This part carries a removable wing above an aircraft's round body.

Datum: the centre of an opening in the body's crown, 76 mm long and 38 mm wide, which must stay open for hands and leads.

- Body: laminate tube, 68 mm outside, with its front edge 72 mm ahead of the datum. A 4.2 mm hole in the crown, 62 mm behind the datum, is for locating.
- Wing: flat underside, 49 mm above the body's axis. M4 threads 41 mm either side of the centre, 50 mm ahead of and behind the datum.
- Slack leads lie between wing and opening.
- A 15 x 9 mm port in the body's right side, 16 mm ahead of the datum and 9 mm above the axis, stays clear.
- Lift: 62 N, acting 38 mm ahead of the datum.
- 0 to 35 °C, assembled at 20 °C.

Make three a year.

Lift acts 12 mm behind the front bolts, so they take 88% of it, or 27 N each. The joint to the tube is most likely to peel at the front. There the 1 mm bonded skirt runs down the sides to 3 mm above the axis. Behind that it stops 22 mm up, which leaves the port free.

A hollow pylon, 44 mm wide with 1.6 mm walls, surrounds the opening and gives the leads their room. The bolts stand 19 mm outside it, so each pair sits on a T-shaped cross beam with a 4 mm flange and a 4 mm web. A 4 mm peg enters the tube's hole and sets the wing level and in place.

PA12 suits this shape at three a year without tooling. Over 146 mm it shrinks about 0.26 mm more than laminate between 20 and 0 °C, so I bond it with elastic polyurethane in a 0.2 mm gap. It is printed on its wing seat.

CAD program (FreeCAD, mm):

```python
"""Wing saddle.

The origin is on the body's axis at the saddle's front end, 70 mm ahead of the brief's datum and 34 mm below it; x points left, y aft, z up.
PEG_Y, BAY_Y, WING_BOLT_Y, SADDLE_FROM and SADDLE_TO count from the aircraft's nose, where the datum is at 430.
"""

import FreeCAD as App
import Part
from FreeCAD import Vector

SLIP = 0.2  # room a side in printed slip joints and bond lines
LEAD_IN = 0.5
M4_CLEAR = 4.5
BODY_R, BODY_WALL = 34, 0.8
BORE_R = BODY_R - BODY_WALL
PEG_D = 4
PEG_Y = 492
BAY_Y, BAY_OPENING = 430, (76, 38, 5)  # the opening in the body's crown: its middle, then length, width, corner
WING_Z = 49
WING_BOLT_X = 41
WING_BOLT_Y = (380, 480)
SADDLE_FROM, SADDLE_TO, PYLON_W, SADDLE_T, CHEEK_L, CHEEK_Z = 360, 506, 44, 4, 30, 3
PYLON_WALL, SADDLE_WEB = 1.6, 4
AFT = Vector(0, 1, 0)


def rounded_block(width, length, height, radius, y, z):
    """A block with rounded upright edges, centred on x = 0 and the given y, standing on z."""
    block = Part.makeBox(width, length, height, Vector(-width / 2, y - length / 2, z))
    upright = [e for e in block.Edges if e.BoundBox.ZLength > height / 2]
    return block.makeFillet(radius, upright)


def slot(half, radius, height, y, z):
    """An upright slot along x; half is the distance from its middle to each end's centre."""
    a, b = Vector(-half, y - radius, z), Vector(half, y - radius, z)
    c, d = Vector(half, y + radius, z), Vector(-half, y + radius, z)
    wire = Part.Wire([
        Part.LineSegment(a, b).toShape(),
        Part.Arc(b, Vector(half + radius, y, z), c).toShape(),
        Part.LineSegment(c, d).toShape(),
        Part.Arc(d, Vector(-half - radius, y, z), a).toShape(),
    ])
    return Part.Face(wire).extrude(Vector(0, 0, height))


def prism(points, direction):
    """A closed polygon, extruded."""
    return Part.Face(Part.makePolygon(points + points[:1])).extrude(direction)


length = SADDLE_TO - SADDLE_FROM
bolts = [(side * WING_BOLT_X, y - SADDLE_FROM) for side in (-1, 1) for y in WING_BOLT_Y]

# pylon
saddle = rounded_block(PYLON_W, length, 30, 16, length / 2, WING_Z - 30)
saddle = saddle.cut(rounded_block(PYLON_W - 2 * PYLON_WALL, length - 2 * PYLON_WALL, 30, 16 - PYLON_WALL, length / 2, WING_Z - 30))

beams = []
for y in WING_BOLT_Y:  # cross beams of T section under the wing bolts
    beams.append(slot(WING_BOLT_X, 7, SADDLE_T, y - SADDLE_FROM, WING_Z - SADDLE_T))
    front = y - SADDLE_FROM - SADDLE_WEB / 2
    web = [(-PYLON_W / 2, 22), (PYLON_W / 2, 22), (WING_BOLT_X - 5, WING_Z - SADDLE_T), (5 - WING_BOLT_X, WING_Z - SADDLE_T)]
    beams.append(prism([Vector(x, front, z) for x, z in web], Vector(0, SADDLE_WEB, 0)))
saddle = saddle.multiFuse(beams).removeSplitter()

# the bonded skirt runs down the tube's sides in front
cheek = [(0, CHEEK_Z), (CHEEK_L, CHEEK_Z), (CHEEK_L + 8, 22), (length, 22), (length, 40), (0, 40)]
skirt = prism([Vector(-BODY_R - 2, y, z) for y, z in cheek], Vector(2 * (BODY_R + 2), 0, 0))
skirt = skirt.common(Part.makeCylinder(BODY_R + SLIP + 1, length, Vector(0, 0, 0), AFT))
bay_length, bay_width, bay_corner = BAY_OPENING
skirt = skirt.cut(rounded_block(bay_width, bay_length, 20, bay_corner, BAY_Y - SADDLE_FROM, BODY_R - 10))
saddle = saddle.fuse(skirt).removeSplitter()
saddle = saddle.cut(Part.makeCylinder(BODY_R + SLIP, length + 2, Vector(0, -1, 0), AFT))

# the peg sets the wing level and in its place
peg_y = PEG_Y - SADDLE_FROM
peg = Part.makeCylinder(PEG_D / 2, BODY_WALL + 0.8, Vector(0, peg_y, BORE_R))
tip = Part.makeCone(PEG_D / 2 - LEAD_IN, PEG_D / 2, LEAD_IN, Vector(0, peg_y, BORE_R - LEAD_IN))
saddle = saddle.fuse(peg.fuse(tip)).removeSplitter()

for x, y in bolts:
    saddle = saddle.cut(Part.makeCylinder(M4_CLEAR / 2, SADDLE_T, Vector(x, y, WING_Z - SADDLE_T)))

result = saddle.removeSplitter()
Part.show(result)
```
